Two sprung legs bolt up under this plate, inside the belly of a 2.5 kg aircraft.

Take the plate's centre as datum, x across and y fore and aft. The legs' four M4 screws come from below at x ±9, y ±9. The legs leave their seat at x ±17.3, and ribs of the belly support the plate from below out to x ±24. Two upright frames, 3 thick, stand before and behind with their inner faces 45 apart. There is 24 of height above the plate's underside.

In a 5 g landing each leg prises with 6.6 N m, which pulls each screw down with 400 N. The screws are undone from outside to change a leg, with no access from above. The plate stays in for good. Yearly need: two.

The legs' moments meet in this plate, so bending settles its thickness. At a pair of screw holes the width left, without counting the tabs, is 45 − 2 × 5.6 = 33.8. With 6 mm plywood that gives 6,600 / (33.8 × 6² / 6) = 33 MPa, against about 45 for birch along its face grain. Across the grain it bears only about 30, so the plate must be cut with its face grain along x, from leg to leg. A 3 mm plate would see 130 and break.

It is laser-cut, with holes of 5.6 for M4 blind nuts. The nuts' flanges bear on top and cannot turn once bonded, so the screws work from below alone. At 18 apart, the 15 mm flanges clear each other.

The body is 52 wide, a little more than the ribs, and fills the 45 between the frames. A tab 32 wide runs 3 into each frame, flush with its far face, and carries the landing load by contact as well as by glue.

CAD program (CadQuery, mm):

```python
"""Gear plate."""

import cadquery as cq

SIDES = (1, -1)  # left, right
PLY = 3
THICK_PLY = 6
M4_BARREL = 5.6
TAB = 16
GEAR_BAY = 45
LEG_SHOULDER = 26
GEAR_BOLT = 9
GEAR_BOLTS = [(s * GEAR_BOLT, e * GEAR_BOLT) for s in SIDES for e in (-1, 1)]


plate = (
    cq.Workplane("XY")
    .rect(2 * LEG_SHOULDER, GEAR_BAY)
    .extrude(THICK_PLY)
)
tabs = (
    cq.Workplane("XY")
    .rect(2 * TAB, GEAR_BAY + 2 * PLY)
    .extrude(THICK_PLY)
)
bolt_holes = (
    cq.Workplane("XY")
    .pushPoints(GEAR_BOLTS)
    .circle(M4_BARREL / 2)
    .extrude(THICK_PLY)
)

result = plate.union(tabs).cut(bolt_holes)
```
